The rear door's two leaves are 90 mm thick over all: foam between plastic skins of 2 mm. All door gear is screwed on from outside, and something behind the skin must take the threads. The screws reach 8 mm past the skin.

Datum: the doorway's centre; u toward the hinge, v up, in mm.

- **Hinge straps, M8:** u 612 at v ±584; u 719 at v ±555 and ±613
- **Lock-rod guides, M6:** u 222 and 278 at v 0 and ±731
- **Catch, M6:** u 402 at v −606 and −533
- **Holdback socket, M6:** u 164 at v −509 and −397

The hinge pin is at u 922. A person may hang on the free edge, at u 6, with 1,000 N. The leaf must still insulate at −20 °C. The other leaf is a mirror image. 600 pieces a year.

One plate that joins all the screw points keeps them in place and carries hinge loads across the leaf. Separate blocks would leave that to the foam. I cut it by laser from 8 mm 6061-T6 and tap it right through: 8 mm is what the screws reach, and aluminium is light and easily tapped. Threads that go through also let the same plate serve the mirrored leaf, turned over.

A person on the edge pulls the upper hinge with 1,000 × 916 / 1,168 = 780 N. The weight hangs on the hinges too, at worst all on one. From the pin to the middle of that hinge's three M8 screws it has a lever of 922 − 683 = 239 mm, so it also twists the strap with 239 N m. The squares of the screws' distances from their middle add up to 9,300 mm². The worst screw takes 1,000 / 3 + 239,000 × 36 / 9,300 = 1,260 N upright and 780 / 3 + 239,000 × 29 / 9,300 = 1,000 N sideways, together 1,600 N. On the plate's hole that is 1,600 / (8 × 8) = 25 MPa, about a tenth of the yield strength of 6061-T6.

The shape is a stile under the lock rod with an arm to each hinge. The stile is 84 mm wide at the guides and 44 mm between them, as every part of the plate replaces foam. The outline is the same above and below the middle, so the upper half's pads for catch and socket stay unused. Behind the plate 78 mm of foam remain. Corners have 8 mm radii. It is bonded to skin and core, so it also stiffens the skin.

The model, in FreeCAD:

```python
"""Rear leaf backing."""

import FreeCAD as App
import Part
from FreeCAD import Vector

BOX_HALF = 900
FLOOR_Z = 920
SIDES = (-1, 1)  # right, left

PROFILE_T, SKIN, CORE = 3, 2, 86
SKIN_OUT = BOX_HALF - PROFILE_T
CORE_IN = SKIN_OUT - SKIN - CORE
REAR_OPENING = (2 * (CORE_IN - SKIN), 1610)
HOLDBACK_Z = 1292
REAR_DOOR = {"half": REAR_OPENING[0] / 2, "high": REAR_OPENING[1] / 2, "rod": 250, "lever": -560}
REAR_MIDDLE = Vector(0, 0, FLOOR_Z + REAR_DOOR["high"])
BACKING_T = 8
HINGE_V = 584
STRAP_L = 153
STRAP_SCREWS = [(-28, -29), (-28, 29), (-135, 0)]  # from the strap's crank
GUIDE_V = 731
GUIDE_SCREW = 28
CATCH_U = 152
CATCH_SCREWS = (-46, 27)
SOCKET_SCREWS = (36, -76)
REAR_DOOR["socket"] = (164, HOLDBACK_Z - REAR_MIDDLE.z)


def crank_u(door):
    return door["half"] - 60


def leaf_screws(door):
    """(size, x, y) of the screws in a leaf: hinges, guides, catch and the holdback's socket."""
    hinges = [(8, crank_u(door) + u, way * HINGE_V + v) for way in SIDES for u, v in STRAP_SCREWS]
    guides = [(6, door["rod"] + way * GUIDE_SCREW, v) for v in (-GUIDE_V, 0, GUIDE_V) for way in SIDES]
    rest = [(6, door["rod"] + CATCH_U, door["lever"] + v) for v in CATCH_SCREWS]
    rest += [(6, door["socket"][0], door["socket"][1] + v) for v in SOCKET_SCREWS]
    return hinges + guides + rest


def backing_outline(door):
    """A stile under the lock rod, with arms to the hinges and pads for the catch and the socket"""
    end, top, pad, inner, outer = crank_u(door) - 10, GUIDE_V + 24, door["socket"][0] - 22, door["rod"] - 42, door["rod"] + 42
    catch_u, catch_v = door["rod"] + CATCH_U + 20, -door["lever"] - 50
    strap, waist = crank_u(door) - STRAP_L, 20  # between the pads, the stile is narrower by so much on each side; so is an arm, but its outer side leaves room for the catch's screws
    edge = max(HINGE_V + 45 - waist, 14 - door["lever"] - min(CATCH_SCREWS))
    half = [(inner, 40), (inner + waist, 60), (inner + waist, 372), (pad, 372), (pad, 526), (inner, 526), (inner, top), (outer, top), (outer, edge), (strap, edge), (strap + 40, HINGE_V + 45),
            (end, HINGE_V + 45), (end, HINGE_V - 45), (strap + 40, HINGE_V - 45), (strap, HINGE_V - 45 + waist), (catch_u, HINGE_V - 45 + waist), (catch_u, catch_v), (outer - waist, catch_v), (outer - waist, 60), (outer, 40)]
    return half + [(u, -v) for u, v in half[::-1]]


door = REAR_DOOR

points = [Vector(u, v, -BACKING_T / 2) for u, v in backing_outline(door)]
part = Part.Face(Part.makePolygon(points + points[:1])).extrude(Vector(0, 0, BACKING_T))
corners = [e for e in part.Edges if e.BoundBox.ZLength > BACKING_T / 2]
part = part.makeFillet(8, corners)

holes = [Part.makeCylinder(d / 2, BACKING_T, Vector(u, v, -BACKING_T / 2)) for d, u, v in leaf_screws(door)]
result = part.cut(holes)
Part.show(result)
```
